A mirror's lift-off cover is a thin panel in a mitred rim, set into an opening in the mirror's frame. This is the rim's top strip, where a magnet holds the cover shut.

Datum: the opening's top edge at mid-length, and the front of the lip behind the cover.

- Opening: 175 mm wide, top corner radius 12 mm, 10.5 mm deep in front of the lip.
- The cover stands on the opening's lower edge, 256 mm down, and tips out about that edge.
- Magnet in the lip: 4 x 1.5 mm, 5 mm down, 0.2 mm below the surface. A like magnet opposite must hold at least 1.5 N.
- Panel: 157.2 mm wide, 4 mm thick, top corner radius 6 mm; top edge 9.2 mm down, back flush with the lip's front.
- Side strips meet this one at 45 degrees and share its profile.
- Indoor humidity 30 to 70%; 200 a year.

The strip is ash, sawn with mitres, rebated from the back and rounded from the face. It is 174 mm long, for 0.5 mm of play at each side, and its top edge stays 0.8 mm below the opening's, so that the cover swings out freely. The corner radius of 11.5 mm keeps the side gap round the bend.

At 10 mm thick it stays 0.5 mm behind the frame's face. A rebate 4 mm deep takes the panel flush. It starts 8 mm from the outer edge and leaves 0.4 mm of room, so the panel cannot hold the mitres open. The rim is 12 mm wide and overlaps the panel by 3.6 mm for glue.

The magnet goes in the solid strip outside the rebate, 4.2 mm from the edge. Its seat is 4.1 mm across and 1.7 mm deep. That sinks it 0.2 mm and puts the magnets 0.4 mm apart, for an estimated 2 N.

The model, in CadQuery:

```python
"""Cover top rim."""

import cadquery as cq

PLY = 4  # the cover's panel
FRAME, MEMBER = (211, 292), 18
OPENING_R = 12
GAP, TOP_GAP, RIM = 0.5, 0.8, 12
COVER = (FRAME[0] - 2 * (MEMBER + GAP), FRAME[1] - 2 * MEMBER - TOP_GAP)
COVER_R, FIELD_R = OPENING_R - GAP, 4
RIM_ROUND, FIELD_ROUND = 5, 4
RIM_T = 10
PANEL_INSET, PANEL_R = 8, 6  # rebate for the cover's panel
MAGNET_HOLE = 4.1
MAGNET_DEPTH = 1.7
MAGNET_INSET = 23  # from the frame's top edge
MAGNET_Y = FRAME[1] / 2 - MAGNET_INSET
COVER_MAGNET_Y = MAGNET_Y + TOP_GAP / 2


def plate(inset, radius, thickness):
    """A plate set in from the cover's outline, with round corners. The cover's top edge is on y = 0, and y runs down."""
    return (
        cq.Workplane("XY", origin=(0, COVER[1] / 2, 0))
        .rect(COVER[0] - 2 * inset, COVER[1] - 2 * inset)
        .extrude(thickness)
        .edges("|Z")
        .fillet(radius)
    )


ring = (
    plate(0, COVER_R, RIM_T)
    .faces(">Z")
    .edges()
    .fillet(RIM_ROUND)
    .cut(plate(RIM, FIELD_R, RIM_T))
    .cut(plate(PANEL_INSET, PANEL_R, PLY))
)
ring = (
    ring.faces(">Z")
    .wires(cq.selectors.LengthNthSelector(0))
    .edges()
    .fillet(FIELD_ROUND)
)

magnet_hole = (
    cq.Workplane("XY", origin=(0, COVER[1] / 2 - COVER_MAGNET_Y, 0))
    .circle(MAGNET_HOLE / 2)
    .extrude(MAGNET_DEPTH)
)

# the top member, between its two mitres
mitred = (
    cq.Workplane("XY")
    .polyline([(-COVER[0] / 2, 0), (COVER[0] / 2, 0), (0, COVER[0] / 2)])
    .close()
    .extrude(RIM_T)
)

result = ring.cut(magnet_hole).intersect(mitred)
```
